Two doors meet at a centre post, and each has a magnetic safety switch that must see its door's magnet across 3 mm. The switch needs a seat beside the post: that is your part, 400 a year.

The post is a steel tube 60 mm wide and 30 mm deep, part of a welded and coated frame. From its front face, the switch's mounting plane lies 15 mm back. From its side face, the switch's middle lies 15 mm out. The switch is 26 mm wide and 36 mm high, and is held by two M4 screws on its vertical centreline, 22 mm apart. The screws reach 6 mm past the mounting plane. The only loads are the switch's weight and a tug on its cable.

The seat can be a plain piece of flat bar with one edge welded to the post's side. At 30 mm wide it reaches from the post to 2 mm past the switch's far edge. It is cut 36 mm long, like the switch, so the whole back of the housing is supported.

The thickness follows from the screws. They reach 6 mm past the seat, so a 6 mm bar uses all of that thread and nothing sticks out behind. From its seat 15 mm back, the bar then ends 21 mm behind the post's front, well within the post's 30 mm depth, so the weld has a flat wall to run on.

S235 welds to the frame and is coated with it. The bar is sawn, and its two M4 holes are drilled and tapped before welding, because both lie in one small piece and keep their pitch.

CAD program (CadQuery, mm):

```python
"""Interlock pad. The origin is the switch's middle on its mounting plane; z points to the front and y up."""

import cadquery as cq

STRIP_T = 6
INTERLOCK_HOLES = [(0, -11), (0, 11)]
INTERLOCK_L = 36
INTERLOCK_PAD_W = 30

result = (
    cq.Workplane("XY", origin=(0, 0, -STRIP_T))
    .rect(INTERLOCK_PAD_W, INTERLOCK_L)
    .pushPoints(INTERLOCK_HOLES)
    .circle(4 / 2)
    .extrude(STRIP_T)
)
```
